One of two uprights, 640 mm apart, that carry the beam of a benchtop robot. Datum: the post's inner face and its middle line, at bench level; y to the rear, z up.

- Base side, up to z = 140: M8 slot nuts at y = ±30, z = 52 and 114; 6 mm dowels at (±30, 83).
- Beam end, y = −37 to 45, z = 516 to 612: M6 threads at y = −2 and 34, 5 mm dowels at y = −10.5, all at z = 525.5 and 602.5. A belt's M5 adjusting screw at (−29.7, 564) is turned from outside.
- The beam's front cover lies at y = −45, held by M4 screws 16 mm outboard, z = 549 and 579.
- A 5.5 kg controller's bracket hangs outside: M4 at y = ±30, z = 260 and 410.
- Seven cables, up to 5 mm thick, pass through 20 mm bushes from the base at z = 83 to the beam at z = 564, hidden.
- A 3 mm cap closes the top, level with the beam's.
- Sideways load at the beam: 84 N, shared by both posts.
- The inner face is also the end stop of the carriage on the beam: two rubber bumpers, 30 mm high, strike it at y = −44 to −38, around z = 536 and 592. Together they take 4 J, and give 3 mm.
- 300 a year.

Hidden cables and a constant outline call for a hollow extrusion in 6063, 25 × 90 mm, sawn to 577 mm. Two ribs divide it into three chambers; the middle one, 28 × 16 mm and a little narrower between the screw ports, takes the cables flattened out, through 20 mm holes in the inner wall.

Screw heads pass through holes in the outer wall and bear on the 4 mm inner one. They clamp the wall straight to base and beam, and cannot crush the hollow section. The adjusting screw is reached the same way.

The outer, front and rear walls are 5 mm, so that M4 threads for controller and cover can be cut straight into them. Two screw ports in the section take the cap.

Sideways, the free length between base and beam is 376 mm and the second moment about 91,000 mm⁴. Two posts held at both ends sway 84 × 376³ / (24 × 69,000 × 91,000) = 0.03 mm during acceleration, and nothing at rest.

A carriage that runs into the stop pushes far harder: at the peak about 2 × 4,000 / 3 = 2,700 N. The posts then sway about 1 mm for a moment, and are bent to 2,700 / 2 × 188 × 13 / 91,000 = 36 N/mm². 6063-T6 yields at 170 or more, so they spring back.

The part in CadQuery (millimetres):

```python
"""Left post."""

import cadquery as cq

PITCH = {2: 0.4, 3: 0.5, 4: 0.7, 5: 0.8, 6: 1, 8: 1.25}
CLEARANCE = {2: 2.4, 3: 3.4, 4: 4.5, 5: 5.5, 6: 6.6, 8: 9}
COUNTERBORE = {2: 4.3, 3: 6.2, 4: 7.5, 5: 9.5, 6: 11, 8: 14}
PIN_SLIP = 0.02


def both(half):
    return (-half, half)


def grid(us, vs):
    return [(u, v) for u in us for v in vs]


def row(count, pitch, middle=0):
    return [middle + (k - (count - 1) / 2) * pitch for k in range(count)]


BASE_W = 640
BASE_Z = 32
SLOT_Z = (52, 114)
DUCT_Z, DUCT_D = 83, 20  # cable way from the base into the left post
BELT_Z = 9.7
POST_T = 25
POST_D = 90
POST_Y = 405
POST_TOP = 609
POST_IN = 4
POST_OUT = 5
POST_END = 5
POST_BOLTS, POST_PINS = grid(both(30), SLOT_Z), grid(both(30), [DUCT_Z])
POST_PORTS = grid([-POST_T / 2], both(15.5))
BEAM_Y = 385
BEAM_Z = 564
BEAM_PORTS, BEAM_PINS = grid(both(38.5), (-18, -54)), grid(both(38.5), [-9.5])
HOOD_SCREWS = grid(both(15), both(336))
HEATER_POST_SCREWS = grid(row(2, 60, POST_Y), (260, 410))

BEAM_SCREWS, BEAM_PIN_HOLES, X_JACK = [[(BEAM_Y - z - POST_Y, BEAM_Z - x) for x, z in points] for points in (BEAM_PORTS, BEAM_PINS, [(0, BELT_Z)])]  # from a post's middle

LENGTH = POST_TOP - BASE_Z


def bar(xs, ys):
    """A rectangular bar over the full length of the post."""
    return (
        cq.Workplane("XY", origin=(sum(xs) / 2, sum(ys) / 2, BASE_Z))
        .rect(abs(xs[1] - xs[0]), abs(ys[1] - ys[0]))
        .extrude(LENGTH)
    )


def inner(points, d):
    """Holes through the inner wall, at (y, z)."""
    return cq.Workplane("YZ", origin=(-POST_IN, 0, 0)).pushPoints(points).circle(d / 2).extrude(POST_IN)


def outer(points, d):
    """Holes through the outer wall, at (y, z)."""
    return cq.Workplane("YZ", origin=(-POST_T, 0, 0)).pushPoints(points).circle(d / 2).extrude(POST_OUT)


# the profile; x runs outward from the inner face, toward -x
post = bar((-POST_T, 0), both(POST_D / 2)).edges("|Z").fillet(1.5)
for ys in ((POST_END - POST_D / 2, -17), both(14), (17, POST_D / 2 - POST_END)):
    post = post.cut(bar((POST_OUT - POST_T, -POST_IN), ys).edges("|Z").fillet(1))

# screw ports: the tap's core size, open toward the ends of the profile
section = cq.Workplane("XY", origin=(0, 0, BASE_Z))
core = 3 - PITCH[3]
post = post.union(section.pushPoints(POST_PORTS).circle(7.5 / 2).extrude(LENGTH))
post = post.cut(section.pushPoints(POST_PORTS).circle(core / 2).extrude(LENGTH))
for x, y in POST_PORTS:
    reach = 4 if y > 0 else -4
    post = post.cut(bar((x - core / 4, x + core / 4), (y, y + reach)))

for y in both(22):
    post = post.cut(bar((-0.8, 0), row(2, 1.6, y)))

post = post.cut(cq.Workplane("XY", origin=(0, 0, POST_TOP)).pushPoints(POST_PORTS).circle(3 / 2).extrude(-9))

for m, points in ((8, POST_BOLTS), (6, BEAM_SCREWS)):  # the heads pass the outer wall and bear on the inner one
    post = post.cut(outer(points, COUNTERBORE[m])).cut(inner(points, CLEARANCE[m]))
post = post.cut(inner(POST_PINS, 6 + PIN_SLIP))
post = post.cut(inner(BEAM_PIN_HOLES, 5 + PIN_SLIP))

post = post.cut(
    cq.Workplane("XZ", origin=(0, -POST_D / 2, 0))
    .pushPoints([(y + BASE_W / 2, BEAM_Z + x) for x, y in HOOD_SCREWS if y < 0])
    .circle(4 / 2)
    .extrude(-POST_END)
)

post = post.cut(outer([(y - POST_Y, z) for y, z in HEATER_POST_SCREWS], 4))
post = post.cut(inner([(0, DUCT_Z), (0, BEAM_Z)], DUCT_D))
post = post.cut(outer(X_JACK, COUNTERBORE[5]))  # the X belt is tightened from outside
post = post.cut(inner(X_JACK, CLEARANCE[5]))

result = post
```
